Inside a robot's cast aluminium forearm, a greased roller bearing sits next to a long dry tube. We need the wall between them, with a hole for the drive shaft. Take the bearing's front face as zero and measure forward.
- Forearm bore: Ø99.94 from the bearing to a shoulder at 5 mm. Beyond that the rough casting is Ø94.
- Bearing: the outer ring, Ø100 outside, must be held from moving forward. Rollers, inner ring and the Ø65 post inside it come up to zero or just short of it, turn relative to the forearm and must not be touched. They lie within Ø84.
- Shaft: Ø30, up to 2,200 rpm, sealed by a standard 30 × 42 × 7 lip seal.

It goes in from the bearing's side, before the bearing. The forearm warms in use, and the wall must stay tight. One per arm, 1,000 a year.

A plain turned disc does it. It is 6061 because the forearm is aluminium too: both grow alike, so a press fit stays tight when warm. A steel disc would lose its grip about 55 K above shop temperature.

The rim is Ø100 in a Ø99.94 bore and 5 mm thick, so it meets the shoulder as its face comes level with the bearing. That holds the outer ring without screws or a circlip.

A recess Ø84 × 2 mm keeps the plate off rollers, inner ring and post, and leaves only the outer ring in contact.

The seal needs 7 mm behind that recess, more than the rim has. The middle therefore runs on to 12 mm as a boss. At Ø88 it stands 3 mm clear of the rough casting. The seal sits in a Ø42 bore against a 3 mm lip, whose Ø34 hole clears the shaft by 2 mm a side.

The part in FreeCAD (millimetres):

```python
"""Seal plate."""

import FreeCAD as App
import Part
from FreeCAD import Vector

LEAD = 0.6  # lead-in chamfer


def stepped(rows, bore=False, lead=LEAD):
    """The (r, z) line of an outside or a bore from rows (diameter, from, to), with a lead-in on each free edge."""
    sign, points = -1 if bore else 1, []
    for k, (d, z0, z1) in enumerate(rows):
        steps = [sign * (d - rows[n][0]) / 2 if 0 <= n < len(rows) else 3 * lead for n in (k - 1, k + 1)]
        a, b = (min(lead, round(s / 3, 1)) if d and s > 0.2 else 0 for s in steps)
        points += [(d / 2 - sign * a, z0), (d / 2, z0 + a)] if a else [(d / 2, z0)]
        points += [(d / 2, z1 - b), (d / 2 - sign * b, z1)] if b else [(d / 2, z1)]
    return points


def bored(rows, lead=LEAD):
    return stepped(rows, True, lead)


def turn(outside, inside):
    """A round piece along Z: its outside and its bore as (r, z) lines, both rising."""
    points = [Vector(r, 0, z) for r, z in [*outside, *inside[::-1]]]
    section = Part.Face(Part.makePolygon([*points, points[0]]))
    return section.revolve(Vector(0, 0, 0), Vector(0, 0, 1), 360)


ROLLER_BEARING = (65, 100, 18)
SEAL_PLATE_RIM = 5
SPINDLE_SEAL = (30, 42, 7)
SEAL_PLATE_RECESS, SEAL_PLATE_BOSS, SEAL_PLATE_THICKNESS = (84, 2), 88, 12

result = turn(stepped([(ROLLER_BEARING[1], 0, SEAL_PLATE_RIM), (SEAL_PLATE_BOSS, SEAL_PLATE_RIM, SEAL_PLATE_THICKNESS)]),
              bored([(SEAL_PLATE_RECESS[0], 0, SEAL_PLATE_RECESS[1]), (SPINDLE_SEAL[1], SEAL_PLATE_RECESS[1], SEAL_PLATE_RECESS[1] + SPINDLE_SEAL[2]),
                     (SPINDLE_SEAL[0] + 4, SEAL_PLATE_RECESS[1] + SPINDLE_SEAL[2], SEAL_PLATE_THICKNESS)]))
Part.show(result)
```
